The spring drive of a switch sits between two steel plates, 125 mm apart. On each side a cheek joins the plates and backs a main spring. Both sides should use the same piece, 1,200 a year.

Datum: the spindle's axis and the rear plate's inner face. M6 screws come through both plates at x = -62, 0 and 62, 138 mm from the axis. The plates end 147 mm from it, and run from x = -80 to 96. The spring, 26 mm outside, is centred on x = 0 and bears 121 mm from the axis, with up to 735 N outward. Inside it a flat tail, 16 × 4 mm, slides out through the cheek, up to 23 mm beyond the spring's seat, and needs guiding. Its centre is 62.7 mm above the rear plate on one side of the drive, and 77.3 mm on the other.

A channel answers all of it: the web takes the spring, and the two flanges meet the plates. It is cut by laser from 3 mm galvanised sheet and bent twice. The flanges point outward, because the spring fills the space inside, and end with the plates at 147 mm, 3 mm beyond the tail's furthest reach.

The web has two slots of 16.3 × 4.3 mm, at 62.7 and 77.3 mm. Each cheek uses one of them, so the same piece serves both sides. The slot also guides the tail, with 0.15 mm of play on each face.

Each flange has three 8.7 mm holes for clinched M6 nuts, so one tool tightens the screws from outside the plates.

Over its full length of 160 mm, less a slot, 735 N would bend the web to about 107 MPa with its edges free to tilt. The load is more local than that, so the web's give should be measured.

CAD program (FreeCAD, mm):

```python
"""Drive cheek. A channel between base and bearing plate; its web seats a main spring and guides the yoke's tail."""

import FreeCAD as App
import Part
from FreeCAD import Vector

SHELL_H = 35
DRIVE_X0 = -80
CHEEK_Y = 121
CHEEK_H = 125
CHEEK_T = 3
CHEEK_FLANGE = 26
CHEEK_SCREW_XS, CHEEK_SCREW_Y = (-62, 0, 62), 138
SLOT_PLAY = 0.15
STAR_Z = 2 * SHELL_H
STAR_T = 10
YOKE_T = 4
YOKE_GAP = 0.3
YOKE_TAIL = 16
CLINCH = {4: (5.4, 7.9, 2), 6: (8.7, 11, 4), 8: (10.5, 12.7, 5.5), 12: (16, 24, 10)}  # hole, body, height


def holes(part, d, places, reach=200):
    """Through holes in the part, square to the XY plane."""
    return part.cut([Part.makeCylinder(d / 2, 2 * reach, Vector(x, y, -reach)) for x, y in places])


def rounded_block(inset, radius):
    """A block as long as the cheek, set in from its web and flanges, with the two long edges at the web rounded."""
    y = CHEEK_Y + inset
    block = Part.makeBox(-2 * DRIVE_X0, CHEEK_FLANGE, CHEEK_H - 2 * inset, Vector(DRIVE_X0, y, inset))
    edges = [e for e in block.Edges if abs(e.CenterOfMass.x) < 1e-6 and abs(e.CenterOfMass.y - y) < 1e-6
             and e.BoundBox.XLength > 1]
    return block.makeFillet(radius, edges)


t = CHEEK_T
# bent with an inside radius of its thickness
cheek = rounded_block(0, 2 * t).cut(rounded_block(t, t))

slot_w = YOKE_TAIL + 2 * SLOT_PLAY
slot_h = YOKE_T + 2 * SLOT_PLAY
for s in (-1, 1):
    z = STAR_Z + s * (STAR_T / 2 + YOKE_GAP + YOKE_T / 2)
    cheek = cheek.cut(Part.makeBox(slot_w, 3 * t, slot_h, Vector(-slot_w / 2, CHEEK_Y - 1.5 * t, z - slot_h / 2)))

cheek = holes(cheek, CLINCH[6][0], [(x, CHEEK_SCREW_Y) for x in CHEEK_SCREW_XS])

result = cheek.removeSplitter()
Part.show(result)
```
